Grippers bolt to this end piece of a palletizing robot and are changed often. Its outer face must follow ISO 9409-1-50-4-M6: a 31.5 mm recess, and four M6 and a 6 mm dowel hole on a 50 mm circle. Behind it a reducer's output, 54 mm across, has eight M4 threads on a 42 mm circle, the first at 22.5 degrees from the line opposite the dowel hole. The output stands 2.5 mm beyond the screw heads on the reducer's fixed case, which lie 29.5 to 35 mm from the axis. An indexing ring of 70 bore and 13 height slides on from the outer side and must keep one angle to the dowel hole. The payload is 8 kg, and the reducer's torque peaks at 74 N m. Make 400 a year.

Frequent gripper changes wear threads, so the flange is C45 and nickel plated, not aluminium. It is turned on both faces, and its hole patterns are drilled in one set-up.

A 2 mm deep register fits over the reducer's output and centres it; its rim turns 0.5 mm clear of the case's screw heads, so it can't be made deeper. The eight M4 heads sink 8 mm below the tool face, leaving 8 mm of steel under them; at peak torque each screw's share is 74 / 0.021 / 8 = 440 N. Set at 22.5 degrees, their counterbores keep 3 mm from the M6 threads and the dowel hole. The outside is 70 mm for the indexing ring, and an M5 hole in the rim, opposite the dowel hole, fixes the ring's angle. With the body 16 mm thick beyond the reducer, the M6 threads get 9 mm of full depth.

The part in CadQuery (millimetres):

```python
"""Tool flange."""

import cadquery as cq

LEAD_IN = 0.5  # chamfer of seats, spigots and shaft ends
PITCH = {5: 0.8, 6: 1}
CLEAR = {4: 4.5}
SLIP = 0.03  # off a spigot's diameter

J4_OUTPUT_D = 54
TOOL_D, TOOL_THICK = 70, 16
ZERO_RING_HEIGHT = 13

# Round blank with a seat in each face
flange = (
    cq.Workplane("XY", origin=(0, 0, -2))
    .circle((TOOL_D - SLIP) / 2)
    .extrude(TOOL_THICK + 2)
    .cut(cq.Workplane("XY").circle(J4_OUTPUT_D / 2).extrude(-2))
    .cut(cq.Workplane("XY", origin=(0, 0, TOOL_THICK)).circle(31.5 / 2).extrude(-6))
)
flange = flange.faces("<Z or >Z").edges().chamfer(LEAD_IN)

# Counterbored holes for the J4 output bolts
flange = (
    flange.faces(">Z")
    .workplane(origin=(0, 0, TOOL_THICK))
    .polarArray(21, 22.5, 360, 8)
    .cboreHole(CLEAR[4], 7.5, 8)
)

# Tool threads: thread, then the deeper drilled core
for d, depth in [(6, 9), (6 - PITCH[6], 9 + 3 * PITCH[6])]:
    flange = (
        flange.faces(">Z")
        .workplane(origin=(0, 0, TOOL_THICK))
        .polarArray(25, 45, 360, 4)
        .hole(d, depth)
    )

# Tool dowel
flange = (
    flange.faces(">Z")
    .workplane(origin=(0, 0, TOOL_THICK))
    .pushPoints([(-25, 0)])
    .hole(6, 8)
)

# clocks the zero ring opposite the dowel hole
rim = cq.Workplane("YZ", origin=(TOOL_D / 2, 0, ZERO_RING_HEIGHT / 2))
flange = flange.cut(rim.circle(5 / 2).extrude(-10)).cut(
    rim.circle((5 - PITCH[5]) / 2).extrude(-(10 + 3 * PITCH[5]))
)

result = flange
```
